A laboratory instrument stands on its bench at the front on two of these feet, each fixed to the outer side of a 45 mm square slotted profile rail. The rail's underside is 15 mm above the bench, and its slot, 8.5 mm wide and made for M5 slot nuts, runs 37.5 mm above the bench; an M8 levelling screw, 50 mm long, stands upright on the bench beside the rail and must be turned from above and locked from below. One foot may carry up to 100 N when the instrument rocks, in a dry room, and four are needed a year.

The foot has to carry an upright screw beside a rail without turning on its slot. I mill a block 40 mm long, 36 mm high and 18 mm thick from 6061-T6, which needs no tooling for four pieces. Two M5 screws, 24 mm apart along the slot, stop it turning; their heads sink 6 mm.

The M8 hole runs down between them, 9 mm from the rail. Its lower 18 mm are threaded. The upper half is a 9 mm clearance hole, so the screw can rise into it and a key reaches it from above. The flat underside takes a lock nut.

At 100 N the offset gives 100 × 9 = 900 N mm. Over the 18 mm from the screws to the upper edge that is only 50 N of pull on the pair. Between the M8 clearance and each counterbore 3.3 mm of metal remains.

The model, in FreeCAD:

```python
"""Foot block. Origin in the middle of the face that lies on the rail, level with the slot; X runs along the rail, Y up and Z away from the rail."""

import FreeCAD as App
import Part
from FreeCAD import Vector

CLEARANCE = {3: 3.4, 4: 4.5, 5: 5.5, 8: 9}
COUNTERBORE = {3: 6.5, 4: 8, 5: 9.5}
FOOT_L, FOOT_H, FOOT_T, FOOT_SINK = 40, 36, 18, 6
FOOT_SCREWS = [(-12, 0), (12, 0)]
WAYS = {"+Y": Vector(0, 1, 0), "-Y": Vector(0, -1, 0), "+Z": Vector(0, 0, 1)}


def cleared(mouth, way, m, depth, sunk=0):
    """A screw's clearance hole, counterbored by sunk."""
    bore = Part.makeCylinder(CLEARANCE[m] / 2, depth, mouth, -WAYS[way])
    if sunk:
        bore = bore.fuse(Part.makeCylinder(COUNTERBORE[m] / 2, sunk, mouth, -WAYS[way]))
    return bore


def tapped(mouth, way, m, depth):
    """A thread at its major diameter."""
    return Part.makeCylinder(m / 2, depth, mouth, -WAYS[way])


foot = Part.makeBox(FOOT_L, FOOT_H, FOOT_T, Vector(-FOOT_L / 2, -FOOT_H / 2, 0))
for x, y in FOOT_SCREWS:
    foot = foot.cut(cleared(Vector(x, y, FOOT_T), "+Z", 5, FOOT_T, FOOT_SINK))
foot = foot.cut(tapped(Vector(0, -FOOT_H / 2, FOOT_T / 2), "-Y", 8, FOOT_H / 2))
foot = foot.cut(cleared(Vector(0, FOOT_H / 2, FOOT_T / 2), "+Y", 8, FOOT_H / 2))

result = foot.removeSplitter()
Part.show(result)
```
